The robot weighs up to 1.9 kg and must balance on either foot alone, on tables and hall floors. This part is what it stands on. The datum is the point on the floor under the ankle roll servo's axis, halfway along the servo; the case reaches from 9.5 mm inboard of it to 31 mm outboard. The robot's centre plane is 31.5 mm inboard of it, and the feet must not touch when they stand side by side. The ankle's pitch axis crosses 9.9 mm ahead. The servo's mount has a flat base, from 11.5 to 32.5 mm outboard and 37.8 mm long fore and aft, whose underside is 1.5 mm above the floor. It takes M2 screws at 15.5 and 27.5 mm outboard, ±11 mm fore and aft. Nothing may stick out underneath. With two feet a robot, 600 are needed a year, and dealers stock them as spares.

A large, low, light plate is wanted, so I use 1.5 mm aluminium, laser cut, with a rim bent up along each long side. It is 150 × 85 mm. Its middle lies under the pitch axis, for equal reach ahead and behind, and 15.5 mm outboard, which keeps the inner edge 4.5 mm from the centre plane.

With the whole weight on the toe, 66 mm ahead of the mount's flat base, a flat plate would bend by 18.6 × 66³ / (3 × 70,000 × 22) = 1.2 mm. The rims make the section about 13 times stiffer even where they dip to 7.5 mm; elsewhere they are 11 mm high.

Six holes are countersunk from below, so the heads stay under the surface. Each foot uses four of them; the middle pair is shared, and one spare fits left and right. The corners are cut off, and four 2.4 mm holes near them are for pads.

The part in FreeCAD (millimetres):

```python
"""Sole. It has the screw holes for a left and for a right foot.

The origin is the middle of the underside, 15.5 mm outboard and 9.9 mm ahead of the datum. The toe points toward -y.
"""

import math
import FreeCAD as App
import Part
from FreeCAD import Vector

SHEET = 1.5  # every inside bend radius is one thickness
M2_CLEAR = 2.4
COUNTERSINK = 4.8
SUNK_HOLE = 2.8
DISC_CIRCLE = 14
WEB_PITCH = DISC_CIRCLE / math.sqrt(2)  # side of the square that four screws on this circle make; the ankle's pitch axis lies so far ahead of the datum
SOLE_LENGTH, SOLE_WIDTH, SOLE_TOE, SOLE_CORNER = 150, 85, 41, 11
SOLE_AHEAD = WEB_PITCH
RIM_HEIGHT, RIM_SLOPE, RIM_LOW, RIM_NOTCH, RIM_NOTCH_SLOPE = 11, 10, 7.5, 52, 4
SOLE_SCREW_PITCH, SOLE_SCREW_SPAN = 12, 22
SOLE_PAD_HOLES = (64, 129)


def holes(points, diameter=M2_CLEAR):
    return [Part.makeCylinder(diameter / 2, SHEET, Vector(x, y, 0)) for x, y in points]


def countersinks(points):
    """From the underside of a wall. They are drilled in a jig after bending, and their cones centre the screw heads."""
    cones = [Part.makeCone(COUNTERSINK / 2, 0, COUNTERSINK / 2, Vector(x, y, 0)) for x, y in points]
    return holes(points, SUNK_HOLE) + cones


def outline(points):
    """A polygon."""
    return Part.Face(Part.makePolygon([*points, points[0]]))


def both_sides(points):
    """The right half of an outline, and its mirror image."""
    return [*points, *[(-x, y) for x, y in reversed(points) if x]]


SOLE_SCREWS = [(x, y * SOLE_SCREW_SPAN / 2) for x in (0, SOLE_SCREW_PITCH) for y in (-1, 1)]

half, rim = SOLE_WIDTH / 2 - 2 * SHEET, SOLE_LENGTH - 2 * SOLE_CORNER

toe = [(SOLE_TOE / 2, -SOLE_LENGTH / 2), (half, -rim / 2), (half, rim / 2), (SOLE_TOE / 2, SOLE_LENGTH / 2)]
plate = outline([Vector(x, y, 0) for x, y in both_sides(toe)]).extrude(Vector(0, 0, SHEET))
corners = [
    e for e in plate.Edges
    if abs(e.CenterOfMass.z - SHEET / 2) < 0.01 and abs(abs(e.CenterOfMass.y) - SOLE_LENGTH / 2) < 0.01
]
plate = plate.makeFillet(5, corners)
pad_x, pad_y = SOLE_PAD_HOLES
plate = plate.cut(holes([(x * pad_x / 2, y * pad_y / 2) for x in (-1, 1) for y in (-1, 1)]))

section = outline([
    Vector(half, -rim / 2, 0),
    Vector(half, rim / 2, 0),
    Vector(half, rim / 2, SHEET),
    Vector(half, -rim / 2, SHEET),
])
bend = section.revolve(Vector(half, 0, 2 * SHEET), Vector(0, -1, 0), 90)

side = [(rim / 2, 2 * SHEET), (rim / 2 - RIM_SLOPE, RIM_HEIGHT)]
wall = outline([Vector(SOLE_WIDTH / 2, y, z) for y, z in both_sides(side)]).extrude(Vector(-SHEET, 0, 0))
# room for the ankle
side = [(RIM_NOTCH / 2 - RIM_NOTCH_SLOPE, RIM_LOW), (RIM_NOTCH / 2, RIM_HEIGHT)]
notch = outline([Vector(SOLE_WIDTH / 2, y + SOLE_AHEAD, z) for y, z in both_sides(side)])
wall = wall.cut(notch.extrude(Vector(-SHEET, 0, 0)))

walls = [bend, wall]
walls += [w.mirror(Vector(0, 0, 0), Vector(1, 0, 0)) for w in walls]
sole = plate.multiFuse(walls).removeSplitter()

screws = {(way * x, y + SOLE_AHEAD) for x, y in SOLE_SCREWS for way in (1, -1)}
sole = sole.cut(countersinks(screws))

result = sole
Part.show(result)
```
